A valve gate, two folding links and a carriage all hinge on one axis. Design the pin. Positions are distances from its middle, the same on both sides, and every hole is 5 mm, in 304 stainless steel.

- Gate lugs: 10 to 16 mm.
- Folding links: 16.2 to 19.2 mm.
- Carriage arms: 19.4 to 27 mm.
- A coil spring with an 8 mm bore surrounds the middle.
- Each link presses with 660 N along the carriage's travel and 510 N towards the gate. The arm beside it returns the 660 N and adds 180 N towards the gate.
- It is fitted endways through all the parts and must come out again for service.
- Beyond the arms, nothing may stand more than 5 mm from the axis.
- The links swing by up to 19° against the arms at each closing, 2,500 times a year, dry, in high vacuum. The valve is baked at 150 °C.
- 400 a year.

Bending settles the material. About the middle of a gate lug, the forces towards the gate give 510 × 4.7 + 180 × 10.2 = 4,230 N·mm, and the pair along the travel gives 660 × 5.5 = 3,630 N·mm. Together that is 5,570 N·mm. On a 4.97 mm pin, with a section modulus of 12 mm³, the stress is about 460 MPa. Annealed 304 would yield, so the pin is 17-4PH, hardened. Hardness alone doesn't save a joint that runs without grease. Each link bears on the pin with 834 N over 3 × 4.97 mm, or 56 MPa, far above what bare 17-4PH on 304 stands dry in vacuum before it galls. A bare pin could seize in the links. So a sputtered film of molybdenum disulphide, about 1 µm thick, covers its whole length; it stands the bake and takes only 0.002 mm of the play.

A plain pin without a head can be ground centreless over its whole length and fitted from either end. At 4.97 mm it has 0.03 mm of play in the holes.

Grooves of 4 mm diameter and 0.75 mm width, starting 27.2 mm from the middle, take standard E-rings just outside the arms. The rings are 9 mm across, within the room allowed. The grooves lie beyond the last loaded part, so they don't weaken the bent section. The pin is 58.9 mm long, with chamfered ends.

The part in build123d (millimetres):

```python
"""Central pin."""

from build123d import *

PIN_D = 4.97  # as ground; then about 1 µm of molybdenum disulphide is sputtered on all over
PIN_TAIL = 1.5
PIN_EDGE = 0.3
CLIP_BORE = 4
CLIP_GROOVE = 0.75
SIDE_PLAY = 0.2
ARM_OUT = 27
ON_BASE = (Align.CENTER, Align.CENTER, Align.MIN)


def disc(d, start, end, mode=Mode.ADD):
    """A cylinder on the z axis of the part in hand."""
    with Locations((0, 0, start)):
        Cylinder(d / 2, end - start, align=ON_BASE, mode=mode)


def rims(part, d, *heights):
    """The circular edges of one diameter at the given heights."""
    circles = part.edges().filter_by(GeomType.CIRCLE)
    return [e for e in circles if abs(2 * e.radius - d) < 1e-3 and any(abs(e.arc_center.Z - z) < 1e-3 for z in heights)]


CENTRAL_GRIP = ARM_OUT + SIDE_PLAY

end = CENTRAL_GRIP + CLIP_GROOVE + PIN_TAIL
with BuildPart() as pin:
    disc(PIN_D, 0, CENTRAL_GRIP)
    disc(CLIP_BORE, CENTRAL_GRIP, end - PIN_TAIL)
    disc(PIN_D, end - PIN_TAIL, end)
    chamfer(rims(pin, PIN_D, end), PIN_EDGE)
    mirror(about=Plane.XY)

result = pin.part
```
